A small brushed motor in a toy truck needs its first gear. Heights are in mm from the motor's front face.
- Shaft: steel, ø2, 9 long, with a straight knurl from 2.6 up.
- The motor's front boss, ø6.1, stands 1.6 high and must not be touched.
- Mate: a nylon wheel of 34 teeth, module 0.5, 20 degrees, shift −0.2, on an axis 11 mm away; its teeth lie from 1.9 to 3.5.
- Reduction 3.4:1.
- 10,000 rpm free; 2.4 mN m stalled, in both directions.
- Fitted with a hand press, from the shaft's end, without glue.
- 60,000 a year, for two motors a truck.
- Greased, in a closed case.

Ten teeth follow from the ratio and the centre distance. A shift of +0.2 balances the wheel's −0.2 and thickens the roots of so small a gear. Acetal runs well on nylon and moulds such teeth cleanly.

The problem is holding on to the shaft. The bore is 1.97 on a 2.0 shaft, a strain of 0.03 / 2 = 1.5 %, with 0.97 of wall left under the tooth roots. The wheel needs only 1.6 of tooth width, but I make the pinion 4.5 long, so that most of its bore grips the knurl.

It starts at 1.9, flush with the wheel's lower face and 0.3 clear of the motor's boss. A 0.3 chamfer on that end starts it straight on the shaft. Three pin gates go on the other end, between bore and roots.

The model, in build123d:

```python
"""Pinion. Its motor end is on z = 0, which lies 1.9 from the motor's front face; +z points to the shaft's end."""

import math
from build123d import *

LEAD_IN = 0.3
FINE = 0.5  # module of the gears inside
STAGES = [(10, 34), (12, 32), (12, 36)]  # teeth of pinion and wheel, from the motor on
ADDENDUM, DEDENDUM, SHIFT, BACKLASH = 1.05, 1.3, 0.2, 0.2  # in modules; the long teeth stay in contact 0.25 further apart
MOTOR_SHAFT = 2
PINION_L, PINION_GRIP = 4.5, 0.03  # 1.5 % of strain in the acetal
UP = (Align.CENTER, Align.CENTER, Align.MIN)


def turned(*outline, axis=Axis.Z):
    """A solid of revolution from points (radius, place along the axis); about z or x."""
    with BuildPart() as solid:
        with BuildSketch(Plane.XZ if axis == Axis.Z else Plane.YX):
            Polygon(*outline, align=None)
        revolve(axis=axis)
    return solid.part


def gear_outline(module, teeth, shift):
    """Involute teeth of 20 degrees; a tooth points along x."""
    pressure = math.radians(20)
    radius = module * teeth / 2
    base, tip, root = radius * math.cos(pressure), radius + module * (ADDENDUM + shift), radius - module * (DEDENDUM - shift)
    involute = lambda angle: math.tan(angle) - angle
    half = lambda r: (math.pi / 2 + 2 * shift * math.tan(pressure) - BACKLASH / 2) / teeth + involute(pressure) - involute(math.acos(min(base / r, 1)))
    point = lambda r, angle: (r * math.cos(angle), r * math.sin(angle))
    start, step = max(base, root), 2 * math.pi / teeth
    with BuildSketch() as wheel:
        with BuildLine():
            for k in range(teeth):
                for hand in (-1, 1):
                    ThreePointArc(*[point(r, k * step + hand * half(r)) for r in (start, (start + tip) / 2, tip)])
                    if root < start:
                        Line(*[point(r, k * step + hand * half(start)) for r in (root, start)])
                Line(point(tip, k * step - half(tip)), point(tip, k * step + half(tip)))
                Line(point(root, k * step + half(start)), point(root, (k + 1) * step - half(start)))
        make_face()
    return wheel.sketch


def lead_in(d, size=LEAD_IN):
    """The room of a chamfer on a bore whose mouth is on z = 0 and looks toward -z."""
    return turned((0, 0), (d / 2 + size, 0), (d / 2 - 0.1, size + 0.1), (0, size + 0.1))


bore = MOTOR_SHAFT - PINION_GRIP
with BuildPart() as pinion:
    extrude(gear_outline(FINE, STAGES[0][0], SHIFT), amount=PINION_L)
    Cylinder(bore / 2, PINION_L, align=UP, mode=Mode.SUBTRACT)
    add(lead_in(bore), mode=Mode.SUBTRACT)

result = pinion.part
```
